Design the cover for the voltage test point of an outdoor high-voltage plug. In place, it must keep water out and connect the test electrode to the earthed collar round it; a lineman's stick with a 12 mm hook pulls it off with 36 to 218 N.

Measured from the cable's axis, the collar is 36 mm across and ends at 43.5 mm. It rises from a 41 mm boss that ends at 30 mm. A rib 0.8 mm high and 1.5 wide runs round it from 38 mm. The electrode's flat end, 10 mm across with a 5 mm dimple, stands at 44 mm. Nothing may reach beyond 85 mm. It must also snap home when the collar is dry and drags. 30,000 a year are needed.

Sealing, earthing and snapping on all suit one moulding in conductive EPDM.

The bore is 34.8 mm, 0.6 mm a side under the collar, and a matching groove closes over the rib. A pip 9 mm across on the floor presses 0.5 mm into the electrode's end and lands round its dimple. Rim and floor each stay 1.5 mm clear of boss and collar when the groove is home. That leaves room to push the cap past its snap, squeezing the pip, so that it should also catch dry. The rim opens to 38 mm as a lead-in.

The pull eye is 33 mm wide and 10 thick, with a 13 mm hole, and reaches 76 mm. It lies in the parting plane, and the shallow groove strips off the core. Pull-off is estimated at 50 N greased and 150 N dry, still to be tested.

CAD program (CadQuery, mm):

```python
"""Test point cap. Conductive: its pip presses on the electrode and earths it through the collar."""

import cadquery as cq

CAP_EYE_T = 10
BOSS_END = 30
CAP_RIM, CAP_SHOULDER, CAP_TOP, CAP_TIP, CAP_D, CAP_EYE_W = 31.5, 46, 51.5, 76, 43.5, 33
CAP_HOLE_X, CAP_HOLE_D = 59.5, 13
COLLAR_D = 36
COLLAR_END = 43.5
RIB_X = 38
RIB_H = 0.8
RIB_W = 1.5
OVERTRAVEL, PIP_D = CAP_RIM - BOSS_END, 9  # the cap goes this far past its snap, and a pip on its floor bears on the electrode
CAP_GRIP = 0.6
PIP_GRIP = 0.5
ELECTRODE_END = 44
CAP_MOUTH_D = 38


def spun(*corners):
    """A solid of revolution about x. A corner is (along, diameter), with its radius if it is rounded."""
    points = [(along, d / 2) for along, d, *_ in corners]
    section = cq.Sketch().polygon(points + points[:1])
    for along, d, *radius in corners:
        if radius:
            corner = cq.selectors.NearestToPointSelector((along, d / 2, 0))
            section = section.vertices(corner).fillet(radius[0]).reset()
    return cq.Workplane("XY").placeSketch(section).revolve(360, (0, 0, 0), (1, 0, 0))


def cap_room():
    """It grips the collar. Its groove snaps over the rib before rim and floor land"""
    bore, floor, pip = COLLAR_D - 2 * CAP_GRIP, COLLAR_END + OVERTRAVEL, ELECTRODE_END - PIP_GRIP
    return spun((CAP_RIM, 0), (CAP_RIM, CAP_MOUTH_D), (CAP_RIM + 2.5, bore), (RIB_X, bore), (RIB_X + RIB_W / 3, bore + 2 * RIB_H, 0.3),
                (RIB_X + RIB_W, bore), (floor, bore, 0.8), (floor, PIP_D + 2), (pip, PIP_D, 0.5), (pip, 0))


def cap_outside():
    eye = (
        cq.Workplane("XZ")
        .moveTo(CAP_SHOULDER, -CAP_EYE_W / 2)
        .lineTo(CAP_TIP - CAP_EYE_W / 2, -CAP_EYE_W / 2)
        .threePointArc((CAP_TIP, 0), (CAP_TIP - CAP_EYE_W / 2, CAP_EYE_W / 2))
        .lineTo(CAP_SHOULDER, CAP_EYE_W / 2)
        .close()
        .moveTo(CAP_HOLE_X, 0)
        .circle(CAP_HOLE_D / 2)
        .extrude(CAP_EYE_T / 2, both=True)
        .faces("|Y")
        .edges("not <X")
        .fillet(2.5)
    )
    return eye.union(spun((CAP_RIM, 0), (CAP_RIM, CAP_D, 1), (CAP_SHOULDER, CAP_D, 2), (CAP_TOP, CAP_EYE_W + 1, 1), (CAP_TOP, 0)))


result = cap_outside().cut(cap_room())
```
